Needed: the driving gear of a hand-turned valve gearbox, 3,000 a year, running in grease.

It meshes with a hardened 37-tooth wheel, normal module 2, pressure angle 20°, 14 mm thick, cut for a right-hand mate; the axes are 50 mm apart and square to each other. The input shaft is 12 mm and has a 4 mm cross hole 17 mm from the mesh's centre, for a spring pin 20 mm long. A thrust bearing stands at each end, its face 22 mm from the mesh's centre, with a 12 mm bore.

A 200 N pull on the handwheel brings 15.2 N m here and about 6 kN along the axis, in either direction. Flow on the valve's disc must never turn the handwheel; take friction as 0.1.

To hold the valve, the lead angle must stay under the 5.7° friction angle. Centres of 50 mm leave a 26 mm pitch diameter, and one start of module 2 on that gives 4.4°. Two starts would give 8.8° and run back.

It is turned and threaded from C45 bar, and its flanks are induction hardened to run against the hard wheel. The thread is 30 mm outside and 26 mm long, about four turns. Past it are plain collars of 20 mm, just under the 21 mm root, so the tool runs out freely at both ends.

One collar takes the 4 mm pin hole, 17 mm from the middle and clear of the thread. The 20 mm pin just fills it. Overall length is 43.6 mm, which leaves 0.4 mm of play between the bearings. They take the thrust on the end faces, so the pin carries only torque.

CAD program (CadQuery, mm):

```python
"""Worm."""

from math import asin, cos, degrees, pi, radians, tan
import cadquery as cq

PIN_D = 4
BUSH_T = 3
BUSH_X = 34
THRUST_H = 9
MODULE = 2
TEETH = 37
WORM_PITCH_D = 26
PRESSURE = 20
WORM_THREAD_L, WORM_COLLAR_D, WORM_PIN_X, END_PLAY = 26, 20, 17, 0.4
LEAD_ANGLE = degrees(asin(MODULE / WORM_PITCH_D))
LEAD = pi * MODULE / cos(radians(LEAD_ANGLE))
WORM_D, WORM_ROOT_D, WORM_L = WORM_PITCH_D + 2 * MODULE, WORM_PITCH_D - 2.5 * MODULE, 2 * (BUSH_X - BUSH_T - THRUST_H) - END_PLAY
WORM_PHASE = TEETH / 4 % 1 * LEAD  # where the thread meets a gap of the shut wheel
SHAFT_D = 12


def both_ways(half):
    return [(r, -y) for r, y in reversed(half)] + half


def slope(height, angle):
    return height * tan(radians(angle))


def worm_profile():
    end, c, t = WORM_L / 2, WORM_COLLAR_D / 2, WORM_THREAD_L / 2
    return both_ways([(WORM_D / 2, t - 2.5), (c, t), (c, end - 0.5), (c - 0.5, end)])


root, out = WORM_ROOT_D / 2, WORM_D / 2 + 0.2
width = lambda r: LEAD / 4 + slope(r - WORM_PITCH_D / 2, PRESSURE)
one_turn = (
    cq.Workplane("XZ")
    .polyline([(root, -width(root)), (out, -width(out)), (out, width(out)), (root, width(root))])
    .close()
    .sweep(cq.Wire.makeHelix(LEAD, LEAD, WORM_PITCH_D / 2), isFrenet=True)
)

worm = (
    cq.Workplane("XZ")
    .polyline([(0, -WORM_L / 2), *worm_profile(), (0, WORM_L / 2)])
    .close()
    .revolve(360, (0, 0), (0, 1))
)
for k in range(-4, 3):
    worm = worm.cut(one_turn.translate((0, 0, WORM_PHASE + k * LEAD)))

shaft = cq.Workplane("XY").circle(SHAFT_D / 2).extrude(WORM_L / 2, both=True)
pin = cq.Workplane("XZ", origin=(0, 0, WORM_PIN_X)).circle(PIN_D / 2).extrude(WORM_D / 2, both=True)

result = worm.cut(shaft).cut(pin)
```
